Three reduction stages of a miniature servo use one design of gear wheel, so 15,000 are needed a year. Each wheel turns with a small carrier and is driven by a separate pinion.

- Driving pinion: 7 teeth, module 0.3, pressure angle 25°, profile shift +0.55, tip 2.9 mm, root 1.68 mm, teeth thinned 0.01 mm.
- Ratio 23:7 at 4.3 mm centres, with about 0.05 mm of backlash for runout and seat scatter.
- Carrier: seven teeth reduced to 2.21 mm diameter, each 0.61 mm wide, over a 1.68 mm root. They end at a 2.9 mm shoulder.
- Space: a round well of 7.0 mm, and 0.65 mm between the neighbours above and below.
- Worst load: 60 N mm, for short stalls.
- Fastest stage: about 13,700 rpm, in grease.

Twenty-three normal teeth of module 0.3 would measure 7.5 mm over the tips, too large for the well. A profile shift of -1.14 and a tip of 6.76 leave 0.12 mm all round and suit the short centres. The flanks are cut 0.04 mm thin for most of the backlash; the pinion's own teeth supply the rest.

The face is 0.45 mm, which keeps 0.1 mm to each neighbour. At stall the teeth carry 60 / 3.3 = 18 N, or 40 N per mm of face, so the wheel is stainless 420, hobbed and hardened to 52 HRC.

The broached hole has seven slots, 0.62 wide and 2.20 across, that take the carrier's teeth as keys with a 0.01 press. If all seven share the torque, they bear about 110 MPa. The disc is plain, with no hub or side to tell apart.

The model, in FreeCAD:

```python
"""Thin wheel. The same wheel serves the first three stages."""

import math
import FreeCAD as App
import Part
from FreeCAD import Vector

MODULE, PRESSURE_ANGLE, DEDENDUM, HOB_ROUND = 0.3, 25, 1.25, 0.25  # the last two in modules


class Teeth:
    def __init__(self, count, shift, tip_d, thinned):  # the two gears of a mesh are thinned by its backlash
        self.count, self.shift, self.tip_d, self.thinned = count, shift, tip_d, thinned


WHEEL_THINNED = 0.04  # room for runout and for the seats' scatter; it comes off the wheels, since the pinions' tips are narrow and their teeth serve as keys
SMALL_PINION = Teeth(7, 0.55, 2.9, 0.01)
THIN_WHEEL = Teeth(23, -1.14, 6.76, WHEEL_THINNED)
THIN_FACE = 0.45


class Seat:
    def __init__(self, count, d, hole_d):
        self.count, self.d, self.hole_d = count, d, hole_d


SMALL_SEAT = Seat(SMALL_PINION.count, 2.2, 1.85)
SLOT_W = 0.62


def polar(radius, angle):
    return Vector(radius * math.cos(angle), radius * math.sin(angle), 0)


def ring_face(edges, count):
    """The face inside a closed outline that repeats the edges count times around Z."""
    outline = [edge.rotated(Vector(0, 0, 0), Vector(0, 0, 1), 360 * k / count) for k in range(count) for edge in edges]
    return Part.Face(Part.Wire(Part.sortEdges(outline)[0]))


def toothed(teeth):
    """The outline of a hobbed gear, with a tooth on +x: involute flanks, and the fillets that the hob's rounded tips leave."""
    slope, rolling, nose = math.radians(PRESSURE_ANGLE), MODULE * teeth.count / 2, HOB_ROUND * MODULE
    base, tip, pitch = rolling * math.cos(slope), teeth.tip_d / 2, 2 * math.pi / teeth.count
    sunk = MODULE * (DEDENDUM - teeth.shift) - nose
    aside = (math.pi * MODULE / 2 + teeth.thinned) / 2 - (DEDENDUM * MODULE - nose) * math.tan(slope) - nose / math.cos(slope)

    def involute(radius):
        lean = math.acos(base / radius)
        thickness = MODULE * (math.pi / 2 + 2 * teeth.shift * math.tan(slope)) - teeth.thinned
        return radius, thickness / (2 * rolling) + math.tan(slope) - slope - math.tan(lean) + lean

    def trochoid(normal):
        depth = sunk + nose * math.sin(normal)
        along = depth / math.tan(normal)
        return math.hypot(rolling - depth, along), pitch / 2 - (aside - sunk / math.tan(normal)) / rolling - math.atan2(along, rolling - depth)

    root = [trochoid(math.pi / 2 + (slope - math.pi / 2) * k / 5) for k in range(6)]
    start = root[-1][0]
    flank = [involute(start + (tip - start) * (k / 5) ** 1.5) for k in range(6)]
    tooth = []
    for side in (-1, 1):
        for curve in (root[:-1] + flank[:1], flank):
            spline = Part.BSplineCurve()
            spline.interpolate([polar(radius, side * angle) for radius, angle in curve])
            tooth.append(spline.toShape())
    tooth.append(Part.Arc(polar(tip, -flank[-1][1]), polar(tip, 0), polar(*flank[-1])).toShape())
    tooth.append(Part.Arc(polar(*root[0]), polar(root[0][0], pitch / 2), polar(root[0][0], pitch - root[0][1])).toShape())
    return ring_face(tooth, teeth.count)


def seat_outline(seat):
    """A wheel's hole: a slot for each tooth of its pinion."""
    inner, outer, pitch = seat.hole_d / 2, seat.d / 2, 2 * math.pi / seat.count
    inner_angle, outer_angle = math.asin(SLOT_W / 2 / inner), math.asin(SLOT_W / 2 / outer)
    slot = [
        Part.LineSegment(polar(inner, -inner_angle), polar(outer, -outer_angle)).toShape(),
        Part.Arc(polar(outer, -outer_angle), polar(outer, 0), polar(outer, outer_angle)).toShape(),
        Part.LineSegment(polar(outer, outer_angle), polar(inner, inner_angle)).toShape(),
        Part.Arc(polar(inner, inner_angle), polar(inner, pitch / 2), polar(inner, pitch - inner_angle)).toShape(),
    ]
    return ring_face(slot, seat.count)


teeth = THIN_WHEEL
face = THIN_FACE
seat = SMALL_SEAT

wheel = toothed(teeth).extrude(Vector(0, 0, face))
wheel = wheel.cut(seat_outline(seat).extrude(Vector(0, 0, face)))

result = wheel
Part.show(result)
```
